The stacker's shell has a 45° sloping top at the front, closed by a removable hood of 14 kg. I need the part that the hood's slope lies on, and that keeps the shell's two sides and front in shape while the hood is off.

Work in the plane under the hood. Datum is the inside of the front's top edge, on the centreline, v up the slope. The sides' inner faces are at ±402 mm from v = 77 upward. Below that the shell's corners are rolled, and the front's straight part ends at ±350 mm. The hood's underside has M6 studs at (±200, 18). Its button nuts reach out to ±345 mm, and its console frame lies between v = 138 and 362. People lean on the slope, say 500 N. Fitters work through the opening. Sixty a year.

A closed flat ring gives the hood a rest all round and braces the shell like a frame. It is cut from 3 mm DC01, folded down along its rear edge, and welded to both sides and the front.

The rear strip has to bear a fitter's hand while the hood is off. It spans 804 mm between the sides, and a hand that rests on its middle with 200 N would put over 700 MPa in a flat strip, where DC01 yields at 280 at most. So the strip's rear edge has a lip, folded 25 mm down. It brings this to about 110 MPa, counting that such an angle also bends sideways, and DC01 can be relied on for 140. The lip hangs behind the opening and takes no room from it. With the hood on, the hood's own bend into the roof, just above this strip, bears most of the 500 N.

The ring's strip is 36 mm wide. At the sides its inner edge lies at 366 mm, 21 mm clear of the button nuts. The front strip ends at v = 36 and the rear one starts at v = 402, so the console frame drops through with 40 mm or more at each end. What remains is a large opening for the fitter's arms.

Across the rolled corners the outline simply runs straight, from the side to the end of the front's flat part. Inner corners have a 10 mm radius.

The two stud holes are 11 mm for M6, so the hood can shift about 2.5 mm and take up the errors of two weldments. In use the hood hides every edge. But fitters reach through the opening, and gloves don't cover their forearms, which raw laser-cut edges would scratch. So the edges of the opening, of the rear lip and across the corners are broken by 0.4 mm on both faces, before the ring is welded in.

The part in CadQuery (millimetres):

```python
"""Hood ledge. Ties the shell's sides and front together under the slope; the hood lies on it.
The origin is the console's centre, at v = 250 in the brief; y runs up the slope, and the top face is z = 0."""

from math import cos, radians, sin, tan
import cadquery as cq
from cadquery.selectors import BoxSelector, NearestToPointSelector, StringSyntaxSelector

SKIN_T = 3.04
CLEAR = {3: 3.4, 4: 4.5, 5: 5.5, 6: 6.6, 8: 9, 10: 11, 12: 13.5}
BODY_L, BODY_W, BODY_H = 570, 810, 1360
SIDE_Y = BODY_W / 2
CORNER_R = 55
CORNER_X, CORNER_Y = BODY_L - CORNER_R, SIDE_Y - CORNER_R
SLOPE = 45
SLOPE_X = 238
SHELL_FLOAT = 4.4
CONSOLE_X = 393
LEDGE_X, LEDGE_W, HOOD_STUDS = 260, 36, [(u, -232) for u in (-200, 200)]
LEDGE_LIP = 25  # height of the rear lip, from the top face
EDGE_BREAK = 0.4  # at 45 degrees, on the cut edges that a hand meets


def under_slope(x):
    """Height of the hood's underside on the console slope."""
    return BODY_H - (x - SLOPE_X) * tan(radians(SLOPE)) - SKIN_T / cos(radians(SLOPE))


def on_slope(x):
    return (x, 0, BODY_H - (x - SLOPE_X) * tan(radians(SLOPE)))


SLOPE_OUT = (sin(radians(SLOPE)), 0, cos(radians(SLOPE)))
CONSOLE = cq.Plane(origin=on_slope(CONSOLE_X), xDir=(0, 1, 0), normal=SLOPE_OUT)
FRONT_TOP = under_slope(BODY_L - SKIN_T * sin(radians(SLOPE)))

rear, corner, front = (CONSOLE.toLocalCoords(cq.Vector(*point)).y for point in (
    on_slope(LEDGE_X), on_slope(CORNER_X), (BODY_L - SKIN_T, 0, FRONT_TOP)))
right = [(SKIN_T - SIDE_Y, rear), (SKIN_T - SIDE_Y, corner), (-CORNER_Y, front)]
rim = [*right, *[(-u, v) for u, v in right[::-1]]]

blank = cq.Workplane("XY").polyline(rim).close().extrude(-LEDGE_LIP)
window = (
    cq.Workplane("XY").polyline(rim).close().offset2D(-LEDGE_W).extrude(-LEDGE_LIP)
    .edges("|Z").fillet(10)
)

# The sheet's section: flat, with the lip folded down at the rear, which stiffens the strip while the hood is off
ledge = (
    cq.Workplane("YZ")
    .polyline([(front, -SKIN_T), (rear - SKIN_T, -SKIN_T), (rear - SKIN_T, -LEDGE_LIP), (rear, -LEDGE_LIP),
               (rear, 0), (front, 0)])
    .close()
    .extrude(SIDE_Y, both=True)
    .edges(NearestToPointSelector((0, rear - SKIN_T, -SKIN_T))).fillet(SKIN_T)
    .edges(NearestToPointSelector((0, rear, 0))).fillet(2 * SKIN_T)
    .intersect(blank)
    .cut(window)
)

# The edges at the sides and the front are welded, and stay square
flat_edges = BoxSelector(
    (2 * SKIN_T - SIDE_Y, front + SKIN_T, -2 * SKIN_T),
    (SIDE_Y - 2 * SKIN_T, rear - LEDGE_W / 2, SKIN_T),
) - StringSyntaxSelector("|Z")
lip_edges = StringSyntaxSelector("<Z and |X")
ledge = ledge.edges(flat_edges + lip_edges).chamfer(EDGE_BREAK)

ledge = (
    ledge.copyWorkplane(cq.Workplane("XY"))
    .pushPoints(HOOD_STUDS)
    .hole(CLEAR[6] + SHELL_FLOAT)
)

result = ledge
```
